- Keeps a bevel gear at its distance from a ball bearing on a robot's wrist drive shaft.
- Shaft: 30 mm, up to 1,650 rpm.
- Datum z = 0: face of the bearing's inner ring, whose land is 38 mm across.
- At z = 37 lies a 30 × 42 shim ring, with the gear behind it.
- A fixed circlip of 44.5 inside stands round the shaft next to the bearing and must not be touched.
- Axial load: 150 N from the gear teeth.
- The gear's position is set by the shim, so the spacer must not add tilt.
- Runs in grease. 300 a year.

Nothing here is highly loaded; what counts is two square ends 37 mm apart. A plain ring turned from both ends in C45 gives that.

The outside is 38, the same as the inner ring's land. The spacer therefore pushes on the turning ring only, and clears the fixed circlip by 3.25 mm all round. The bore is 30.1, so it slides over the 30 mm shaft without a press and still sits close to centre.

That leaves a wall of almost 4 mm. Between the chamfers its end area is 316 mm², so 150 N presses with 0.5 MPa. Each edge has a 0.5 chamfer, which keeps burrs off the two faces that set the gear's position. It needs no hardening or coating in grease.

The part in build123d (millimetres):

```python
"""Mitre spacer."""

from collections import namedtuple
from build123d import *

FOREARM = 970
LEAD_IN = 0.5
Bearing = namedtuple("Bearing", "bore outside width")
B6006 = Bearing(30, 55, 13)
J5_MITRE_BACK = 72
NECK = 110
FOREARM_END = FOREARM - NECK
FRONT_BEARING_AT = FOREARM_END - B6006.width


def outline(points, plane=Plane.XY):
    """A closed outline; a third number rounds that corner."""
    with BuildSketch(plane) as sketch:
        Polygon(*[p[:2] for p in points], align=None)
        for x, y, r in (p for p in points if len(p) > 2):
            fillet(sketch.vertices().sort_by_distance((x, y, 0))[0], r)
    return sketch.sketch


def broken(points, size=LEAD_IN):
    """A turned profile (r, z), listed anticlockwise, with a chamfer on each square outside corner."""
    out = []
    for a, p, b in zip(points[-1:] + points, points, points[1:] + points[:1]):
        u, v = Vector(a[:2]) - Vector(p[:2]), Vector(b[:2]) - Vector(p[:2])
        square = p[0] > 0 and len(p) == 2 and abs(u.dot(v)) < 1e-9 and v.cross(u).Z > 0 and min(u.length, v.length) > 1.5 * size
        out += [(p[0] + w.X * size, p[1] + w.Y * size) for w in (u.normalized(), v.normalized())] if square else [p]
    return out


def turned(points, plane=Plane.XY, mode=Mode.ADD):
    """Revolves a profile (r, z) about the plane's normal."""
    return revolve(outline(points, Plane(plane.origin, plane.x_dir, -plane.y_dir)), Axis(plane.origin, plane.z_dir), mode=mode)


def tube(bore, outside, start, end):
    return [(bore / 2, start), (outside / 2, start), (outside / 2, end), (bore / 2, end)]


SHIM_T = 1
SPACER_AT = FRONT_BEARING_AT + B6006.width
SPACER_PROFILE = broken(tube(30.1, 38, 0, FOREARM - J5_MITRE_BACK - SHIM_T - SPACER_AT))

with BuildPart() as part:
    turned(SPACER_PROFILE)

result = part.part
```
